- Left pivot of a crawler's tilting camera, and the only way for its wires into the fork. It turns with the camera, ±90°.
- Datum: the camera's centre, measured outward along the tilt axis.
- Camera: stainless shell, side face at 21 mm, wall 4.5 mm thick, which can be threaded. A seat of 10.6 mm, 1.5 mm deep, takes an O-ring 9 × 1 mm.
- On the pivot: a thrust washer from 21 to 22, a lip seal for 12 mm from 22.55 to 25.55, and a 12 × 18 × 4 mm bearing from 25.7 to 29.7. All are in place first; the pivot goes in from outside, by hand.
- A cover lies at 34.5; the wires must bend away beneath it.
- Wires: one of 2 mm and two of 0.8 mm. Their plugs pass first, one by one, and need 6.5 mm.
- Load: 90 N across the bearing in a collision. Water to 3 m deep.
- 200 a year.

The plugs decide the inside: a 7 mm bore right through, with its outer mouth opened by 0.8 mm so that the wires don't chafe where they bend.

Outside, everything must slip through a fitted bearing and seal, so nothing is larger than the journal. That is 11.98 mm, which slides into the 12 mm bearing by hand, with a short cone at its front to open the seal's lip. It is ground, because the seal runs on it. At a few millimetres a second, 316 serves without hardening.

The inner end screws into the camera wall with M10 × 0.75; a fine thread leaves more wall over the bore. Behind it a 9 mm neck seats the O-ring. The neck is the weakest section: 90 N × 8.2 mm on a 9 / 7 mm tube is 16 MPa.

A hexagon, 10 mm across flats and 1.6 mm high, stands beyond the bearing for the spanner. Its corners measure 11.5 mm, inside the journal, and it ends 3.2 mm below the cover.

The part in OpenSCAD (millimetres):

```openscad
// Cable trunnion.

$fn = 96;
eps = 0.01;

SLIDE = 0.02;  // by which a journal is under size, where its bearing goes on by hand
FORK_Y = 30;
TILT_BEARING = [12, 18, 4, 13.9];
TILT_RECESS = 0.3;
CAMERA_Y = 21;
CAMERA_ROOM = 33;
TRUNNION_THREAD = 10;
TRUNNION_BORE = 7;
TRUNNION_MOUTH = 0.8;
TRUNNION_HEX = [10, 1.6];  // across flats, height
TRUNNION_D = TILT_BEARING[0] - SLIDE;  // its journal
TRUNNION_RING = [10.6, 1.5];  // the seat of its O-ring
TILT_BEARING_Y = FORK_Y - TILT_RECESS;

TRUNNION_R = TRUNNION_D / 2;
TRUNNION_START = CAMERA_ROOM / 2;
TRUNNION_END = TILT_BEARING_Y + TRUNNION_HEX[1];
TRUNNION_RELIEF = [TRUNNION_THREAD - 1, CAMERA_Y - TRUNNION_RING[1], CAMERA_Y];  // diameter, from, to
JOURNAL = [[TILT_BEARING[0] / 2 - 0.25, CAMERA_Y], [TRUNNION_R, CAMERA_Y + 0.7]];
CABLE_TRUNNION = concat(
    [
        [TRUNNION_THREAD / 2 - 0.5, TRUNNION_START],
        [TRUNNION_THREAD / 2, TRUNNION_START + 0.5],
        [TRUNNION_THREAD / 2, TRUNNION_RELIEF[1]],
        [TRUNNION_RELIEF[0] / 2, TRUNNION_RELIEF[1]],
        [TRUNNION_RELIEF[0] / 2, TRUNNION_RELIEF[2]]
    ],
    JOURNAL,
    [[TRUNNION_R, TILT_BEARING_Y]]
);

// Closes an outer profile on the axis and turns it.
module solid(profile) {
    rotate_extrude()
        polygon(concat([[0, profile[0][1]]], profile, [[0, profile[len(profile) - 1][1]]]));
}

module hex() {
    translate([0, 0, TILT_BEARING_Y - 1])
        cylinder(d = TRUNNION_HEX[0] / cos(30), h = TRUNNION_HEX[1] + 1, $fn = 6);
}

// The bore, with a 45 degree lead-in at its upper end.
module bore() {
    r = TRUNNION_BORE / 2;
    solid([
        [r, TRUNNION_START - 1],
        [r, TRUNNION_END - TRUNNION_MOUTH],
        [r + TRUNNION_MOUTH + eps, TRUNNION_END + eps]
    ]);
}

difference() {
    union() {
        solid(CABLE_TRUNNION);
        hex();
    }
    bore();
}
```
